The top of a laser module's square hood needs a lid over its driver board, 3,000 a year. With the module's axis as datum, the opening is 39 mm square with 3.2 mm corners. Four pillars with M3 threads, on a 30 mm square, stand 2.5 mm below the hood's rim, and the lid should finish flush with it. A cable socket, 12.4 x 5.8 mm, comes up 14 mm behind the axis and ends 1 mm below the lid, and its plug, 10.6 x 4.2 mm, must go in from above with the lid on. Two indicator lamps on the board lie 15 mm to the right, 4.5 mm in front of and behind the axis. The hood is loose: its inner ledge, 1 mm below the lid, must be pressed down through foam strips 1.5 mm thick.

Only flat outlines are needed, so the lid is laser-cut from 2.5 mm tinted acrylic, which is the depth from rim to pillars. No mould has to be paid for.

At 38.8 mm square it has 0.1 mm of play on each side in the opening, with the same 3.2 mm corners. Four 3.2 mm holes take the M3 screws.

The plug's opening is a notch 12.4 mm wide, starting 11.1 mm behind the axis and open at the rear edge. The plug can therefore be pulled without lifting the lid. Two 2.5 mm holes lie over the lamps.

The lid rests on the pillars and not on the hood. The foam strips under its edges are squeezed from 1.5 to 1 mm and hold the hood down, as long as the stack of parts under the pillars comes out less than 0.5 mm too tall; beyond that they no longer touch the ledge.

The model, in FreeCAD:

```python
"""Cover."""

import FreeCAD as App
import Part
from FreeCAD import Vector

FAN_HOLES = 30
FAN_POCKET_R = 3.2
COVER_T = 2.5
COVER_S = 38.8
COVER_LAMPS, COVER_LAMP_D = [(15, 4.5), (15, -4.5)], 2.5
LASER_SOCKET, LASER_SOCKET_Y = (12.4, 5.8, 7), 14  # JST XH, 4 ways
BOARD_HOLE = 3.2


def square(half):
    return [(x, y) for x in (-half, half) for y in (-half, half)]


def rounded_plate(size, radius, corner):
    plate = Part.makeBox(size, size, COVER_T, corner)
    upright = [e for e in plate.Edges if abs(e.CenterOfMass.z - COVER_T / 2) < 1e-6]
    return plate.makeFillet(radius, upright)


cover = rounded_plate(COVER_S, FAN_POCKET_R, Vector(-COVER_S / 2, -COVER_S / 2, 0))

cuts = [Part.makeCylinder(BOARD_HOLE / 2, COVER_T, Vector(x, y, 0)) for x, y in square(FAN_HOLES / 2)]
cuts += [Part.makeCylinder(COVER_LAMP_D / 2, COVER_T, Vector(x, y, 0)) for x, y in COVER_LAMPS]
cuts.append(rounded_plate(LASER_SOCKET[0], 1, Vector(-LASER_SOCKET[0] / 2, LASER_SOCKET_Y - LASER_SOCKET[1] / 2, 0)))

result = cover.cut(cuts)
Part.show(result)
```
